This is the clear front of a drone's headlamp, and it also holds the LED. Take the lamp's axis and the nose surface as datum, outward positive, in mm.

The nose piece offers a 5.4 mm hole with a flat seat at -0.5, 6.8 mm wide; the nose band is 7.3 mm high there. The LED is a standard 3 mm type: body 3.0 mm across, dome tip at +0.16, and a 3.8 mm flange whose front face is at -4.0. It goes in from behind after the lens is in place, and both joints are glued. Expect knocks from furniture and temperatures of 5 to 40 °C. The light should spread forward, with no loose parts to align. We need 200,000 a year.

The lens must be clear and survive knocks, so it is moulded polycarbonate, round about one axis.

A 6.6 mm bezel, 1.1 mm thick, sits on the flat at -0.5 and sets the depth. Behind it a 5.2 mm shank enters the 5.4 mm hole, with 0.1 mm all round for glue. The front is domed and rises 1.0 mm above the bezel.

The LED slides into a pocket 3.16 mm across at the mouth, tapering slightly so that the core pulls out. The pocket narrows ahead of the LED's shoulder and ends at +0.25, about 0.1 mm beyond the dome. The shank wall is 1.0 mm thick and stops at -3.8, so the LED's flange stays 0.2 mm clear and cannot hold the lens off its seat.

The mould parts under the bezel, which puts the parting line in the seat and keeps it off the visible dome.

CAD program (build123d, mm):

```python
"""Lamp lens."""

from build123d import *

LAMP_BEZEL_D = 6.6
LAMP_SHANK_D = 5.2
LAMP_SINK = 0.5

with BuildPart() as lens:
    with BuildSketch(Plane.XZ):
        with BuildLine():
            Polyline((0.3, 1.6), (0, 1.6), (0, 0.25), (0.9, 0.25), (1.56, -0.8), (1.58, -3.8), (LAMP_SHANK_D / 2 - 0.02, -3.8), (LAMP_SHANK_D / 2, -LAMP_SINK),
                     (LAMP_BEZEL_D / 2, -LAMP_SINK), (LAMP_BEZEL_D / 2, 0.6), (2.6, 0.6))
            RadiusArc((2.6, 0.6), (0.3, 1.6), -4.2)
        make_face()
    revolve(axis=Axis.Z)

result = lens.part
```
